A pocket tool hangs from its clip by a wire ring, and the ring needs an anchor on one of the tool's pivots. Design that anchor.

From the pivot's centre:
- The axle is 5.8 mm thick. The anchor swings on it between two 12 mm washers.
- A spacer next to it has a radius of 8 mm, and the ring's wire must stay clear of its rim.
- The ring is of 2 mm wire with an inside diameter of 8.6 mm. It is closed after it has been threaded, and must swing freely.
- Up to 1.5 mm of the stack's height is available.
- The clip can be tugged with 50 N in any direction, sideways included.
- It hangs outdoors and rubs against the wire.

Quantity: 100,000 a year.

A sideways tug is the hard case. The tab then bends over the washer's rim, 6 mm from the pivot, with the ring's hole 10.7 mm out. The ring can tip only some 20 degrees in that hole, so the clip pulls near the ring's middle, up to 16 mm from the pivot. That is 50 N x 10 mm on a section about 9.9 mm wide and 1 mm thick, or some 300 MPa. Across the hole, it is 50 N x 5.3 mm on the 3 mm of width left there, or some 530 MPa. Hard 301 stainless strip yields only above 900 MPa, so it takes this at 1 mm, and it needs no coating where the wire rubs.

The outline is a teardrop: a radius of 7 mm round the pivot, for width where it bends, tapering to 2.5 mm round the ring's hole. The hole is 2.5 mm for the 2 mm wire. Its near edge lies 9.45 mm from the pivot, so the wire in it stays about 1.4 mm clear of the spacer's rim.

In a straight pull, the 1.25 mm webs beside the hole see only 20 MPa. Both holes are pierced and the outline blanked from strip, then tumbled.

The model, in OpenSCAD:

```openscad
// Hanger tab.

$fn = 96;

TAB_T = 1;
TAB_R = 7;
TAB_TIP_R = 2.5;
TAB_REACH = 10.7;
TAB_BORE = 6.1;
TAB_HOLE = 2.5;

linear_extrude(TAB_T)
    difference() {
        hull() {
            circle(r = TAB_R);
            translate([TAB_REACH, 0]) circle(r = TAB_TIP_R);
        }
        circle(d = TAB_BORE);
        translate([TAB_REACH, 0]) circle(d = TAB_HOLE);
    }
```
